This is the pinion on one of three wrist motors in a robot's elbow. Datum: the motor's flange face, distances along the shaft.

The shaft is Ø28 and ends at 45, with an M6 thread in its end and an 8 × 32 key from 8 to 40. The motor's Ø110 spigot stands round it up to 5. The mating wheel has 72 teeth of module 2, lies between 66 and 86, and its axis is 108 from the motor's. We want 2:1. On that same axis a second wheel, also with 72 teeth of module 2 and Ø148 over them, turns between 37 and 57; stay well clear of it. The room round the pinion is Ø84 and ends at 92. The pinion goes in with the motor, through a Ø110 bore; both wheels are in place by then and can be turned by hand.

Peak torque is 22 N m, speed up to about 3,700 rpm, in grease. Teeth can be hobbed, hardened and polished, but not ground. Make 300 a year.

For 2:1 the pinion has 36 teeth of module 2: pitch 72, tip 76, so it passes the Ø110 bore. The teeth are 22 wide and overlap the wheel by 1 mm at each end. The load is light: 22 / 0.036 = 610 N, or 15 MPa on 20 × 2 mm before the form factor.

The second wheel shapes the rest. Its teeth reach 74 mm from its axis, and a full-width gear would come in to 70. So the teeth sit at the far end of a slim hub of Ø46, which passes that wheel with 11 mm to spare. On the way in, the pinion's teeth overlap that wheel's by 4 mm. Module and centre distance are the same, so they slide through its gaps: turn each wheel by hand until the teeth enter, and don't force the motor home.

The bore is ground to fit the shaft and bottoms on the shaft's end, which places the teeth. An M6 screw through the solid middle draws the pinion on, with its head sunk 6.5 deep in the end face. The 8 mm keyway carries the torque. It opens into a groove Ø36 and 4 wide inside the bore at its floor, from 41 to 45. Without the groove it would stop in the wall 4 mm short of the floor, and neither the slotting tool nor the grinding wheel would have room to run out. The keyway's corners reach Ø35.5, so the groove clears them, and it leaves 5 mm of hub round it.

16MnCr5 is case-hardened for wear. Each tooth is cut 0.12 mm thin, to allow for unground distortion.

The model, in FreeCAD:

```python
"""Bend pinion. z = 0 is the open end of its hub, 6 mm from the motor's flange face; z runs away from the motor."""

import math
import FreeCAD as App
import Part
from FreeCAD import Vector

CLEARANCE = 6.6  # M6
CAP_HEAD = 10  # ISO 4762, M6
KEY_WIDTH, KEY_HUB_DEPTH = 8, 3.3  # DIN 6885
SNUG = 0.01
EDGE = 0.5

PRESSURE_ANGLE, GEAR_THINNING = math.radians(20), 0.06  # in modules


def half_tooth(module, count, r, thinned):
    """Half the angle that an involute tooth takes at the radius."""
    pitch_r = module * count / 2
    slope = math.acos(min(1, pitch_r * math.cos(PRESSURE_ANGLE) / r))
    return (math.pi * module / 2 - thinned) / (2 * pitch_r) + math.tan(PRESSURE_ANGLE) - PRESSURE_ANGLE - math.tan(slope) + slope


def spur_teeth(m, n, start, end):
    """The toothed outline of a spur gear as a prism; a tooth stands on +x."""
    r, root = m * n / 2, 0.35
    thinned = round(GEAR_THINNING * m, 2)  # what is taken off each tooth

    def spot(gap, height, turn_by, side):
        radius = r + m * height
        angle = (2 * gap + 1) * math.pi / n + side * (math.pi / n - half_tooth(m, n, radius, thinned) - m * turn_by / radius)
        return Vector(radius * math.cos(angle), radius * math.sin(angle), start)

    edges = []
    for gap in range(n):
        for side in (-1, 1):
            flank = Part.BSplineCurve()
            flank.interpolate([spot(gap, height, 0, side) for height in (1.1, 0.5, 0, -0.5, root - 1.25)])
            edges.append(flank.toShape())
            corners = ((root - 1.25, 0), (0.34 * root - 1.25, 0.31 * root), (-1.25, root))
            edges.append(Part.Arc(*[spot(gap, *corner, side) for corner in corners]).toShape())
        edges.append(Part.LineSegment(spot(gap, -1.25, root, -1), spot(gap, -1.25, root, 1)).toShape())
        edges.append(Part.LineSegment(spot(gap, 1.1, 0, 1), spot(gap + 1, 1.1, 0, -1)).toShape())
    outline = Part.Wire(Part.sortEdges(edges)[0])
    return Part.Face(outline).extrude(Vector(0, 0, end - start))


# The motor's shaft
SHAFT, SHAFT_LENGTH = 28, 45
HUB_GAP = 6  # from a motor's flange to the hub on its shaft

MOTOR_WALL_X = 85
MODULE, PINION_COUNT = 2, 36
WHEEL_X = 151  # where the wheel's teeth begin, on the scale that has the motors' flange faces at MOTOR_WALL_X
start = WHEEL_X - 1 - MOTOR_WALL_X - HUB_GAP
end = WHEEL_X + 21 - MOTOR_WALL_X - HUB_GAP

# The pinion sits on the motor's shaft, against its end, and is drawn on by a screw.
# In a groove at the bore's floor the slotting tool and the grinding wheel run out.
floor = SHAFT_LENGTH - HUB_GAP
keyway_length = floor - 4
sink = end - 6.5
hub_r = 46 / 2
tip_r = MODULE * (PINION_COUNT + 2) / 2
bore_r = (SHAFT + SNUG) / 2
groove_r = (SHAFT + 8) / 2
screw_r = CLEARANCE / 2
head_r = (CAP_HEAD + 1) / 2

section = [
    # bore
    (bore_r + EDGE, 0),
    (bore_r, EDGE),
    (bore_r, keyway_length),
    (groove_r, keyway_length),
    (groove_r, floor),
    (screw_r, floor),
    (screw_r, sink),
    (head_r, sink),
    (head_r, end - EDGE),
    (head_r + EDGE, end),
    # outside
    (tip_r - EDGE, end),
    (tip_r, end - EDGE),
    (tip_r, start + EDGE),
    (tip_r - EDGE, start),
    (hub_r, start),
    (hub_r, EDGE),
    (hub_r - EDGE, 0),
]
points = [Vector(r, 0, z) for r, z in section]
profile = Part.Face(Part.makePolygon(points + points[:1]))
blank = profile.revolve(Vector(0, 0, 0), Vector(0, 0, 1), 360)

# The hub is slimmer than the root circle, so the toothed prism can run over the whole length
pinion = blank.common(spur_teeth(MODULE, PINION_COUNT, -0.5, end + 0.5))

keyway = Part.makeBox(SHAFT / 2 + KEY_HUB_DEPTH, KEY_WIDTH, keyway_length, Vector(0, -KEY_WIDTH / 2, 0))
result = pinion.cut(keyway)
Part.show(result)
```
